Stiffens an aluminium head plate round the bearing of a turning collimator. Datum: X-ray axis; z = 0 at the top of the collimator's roof.

- Head plate: 20 thick, underside at z = 30. Its outline is a 440 disc with a tongue 366 wide out to y = 400.
- Arm: aluminium sides at x = ±183, and a floor whose top is at z = 10 from y = 272 to 389.
- Bearing: toothed ring, 284 over the teeth, z = 0 to 28.
- Pinion: on y = 160, 44 over the teeth, z = 11 to 29.
- A cable lies on the roof, round the outside of a ring 8 high. It passes the head plate's rim between 331° and 356°, where 10 mm must be cut away.
- An M8 stop screw, 25 long, hangs down at radius 190, 67°. The head plate has an 11 mm hole for its tip.
- Load: 62 kg of X-ray tube and collimator, and up to 10 kg of blocks on the collimator's tray, in any direction. 30 a year.

The space between the arm's floor and the head plate is exactly 20 mm, so I fill it with 20 mm plate. Joined round the edges, the two plates approach the stiffness of one 40 mm plate, up to eight times that of the head plate alone. The underside at z = 10 still clears the cable's 8 mm ring.

The outline repeats the head plate's, so that one weld can join both edges round the rim. Two square edges would lie flush and leave that weld no groove, so the upper outer edge has a bevel of 6 mm at 45°. It runs along the cable's notch too, but the notch's two ends, each 10 mm long, stay square and aren't welded. From y = 272 to 389 the arm's floor and the head plate shut its edges in, so there the bevel is welded to both of the arm's sides, and ground flush, before the head plate is lowered between them. A 292 mm hole leaves 4 mm round the ring's teeth. A slot 80 mm wide opens from it to y = 200 and gives the pinion 18 mm on each side. The rim has the cable's notch, cut back to radius 210.

The material is 6061-T6, like the plate above. A laser cuts the shape, an edge mill cuts the bevel, and the one M8 hole for the stop screw is tapped right through.

The model, in FreeCAD:

```python
"""Head doubler."""

import math
import FreeCAD as App
import Part
from FreeCAD import Vector

HEAVY = 20
ARM_HALF = 195
ARM_SIDE_T = 12
ARM_INSIDE = ARM_HALF - ARM_SIDE_T
HEAD_PLATE_Z = 30
HEAD_PLATE_D = 440
TONGUE_TO = 400
DOUBLER_HOLE = 292
WELD_BEVEL = 6
LOOP_NOTCH = (331, 356)
TURN_STOP_R = 190
TURN_STOP_ANGLE = 67
GEAR_MODULE = 2
HEAD_RING_TEETH = 140
PINION_TEETH = 20
Z = Vector(0, 0, 1)

HEAD_STOP_D, HEAD_STOP_LENGTH = 8, 25  # the stop screw is set in thread-locking compound
HEAD_MOTOR_Y = GEAR_MODULE * (HEAD_RING_TEETH + PINION_TEETH) / 2


notch, rim = 40, HEAD_PLATE_D / 2
low, lip = HEAD_PLATE_Z - HEAVY, HEAD_PLATE_Z - WELD_BEVEL  # the bevel, which is the weld's groove, starts at the lip


def bevelled_disc(r):
    """A disc bevelled round its top, with its seam towards the tongue."""
    disc = Part.makeCylinder(r, lip - low, Vector(0, 0, low))
    bevel = Part.makeCone(r, r - WELD_BEVEL, WELD_BEVEL, Vector(0, 0, lip))
    return disc.fuse(bevel).removeSplitter().rotated(Vector(0, 0, 0), Z, 90)


def loop_notch():
    """The cable's notch, bevelled along its arc; its two short ends stay square."""
    r, (start, end) = rim - 10, LOOP_NOTCH
    sector = Part.makeCylinder(rim + 5, HEAVY, Vector(0, 0, low), Z, end - start)
    return sector.rotated(Vector(0, 0, 0), Z, start).cut(bevelled_disc(r))


# welded under the head plate round its edges, and to the arm's sides and belly
plate = Part.makeBox(2 * ARM_INSIDE, TONGUE_TO, HEAVY, Vector(-ARM_INSIDE, 0, low))
top_edges = [e for e in plate.Edges if e.CenterOfMass.z > lip]
plate = plate.makeChamfer(WELD_BEVEL, top_edges)  # along the arm's sides it is filled before the head plate goes on
plate = plate.fuse(bevelled_disc(rim)).removeSplitter()

hole = Part.makeCylinder(DOUBLER_HOLE / 2, HEAVY, Vector(0, 0, low))
motor_notch = Part.makeBox(2 * notch, HEAD_MOTOR_Y + notch, HEAVY, Vector(-notch, 0, low))
corners = [e for e in motor_notch.Edges if abs(e.Length - HEAVY) < 0.001]
motor_notch = motor_notch.makeFillet(notch - 5, corners)
plate = plate.cut(hole).cut(motor_notch)
plate = plate.cut(loop_notch())

angle = math.radians(TURN_STOP_ANGLE)
head_stop = Vector(TURN_STOP_R * math.cos(angle), TURN_STOP_R * math.sin(angle), low)
plate = plate.cut(Part.makeCylinder(HEAD_STOP_D / 2, HEAD_STOP_LENGTH + 8, head_stop))

result = plate.removeSplitter()
Part.show(result)
```
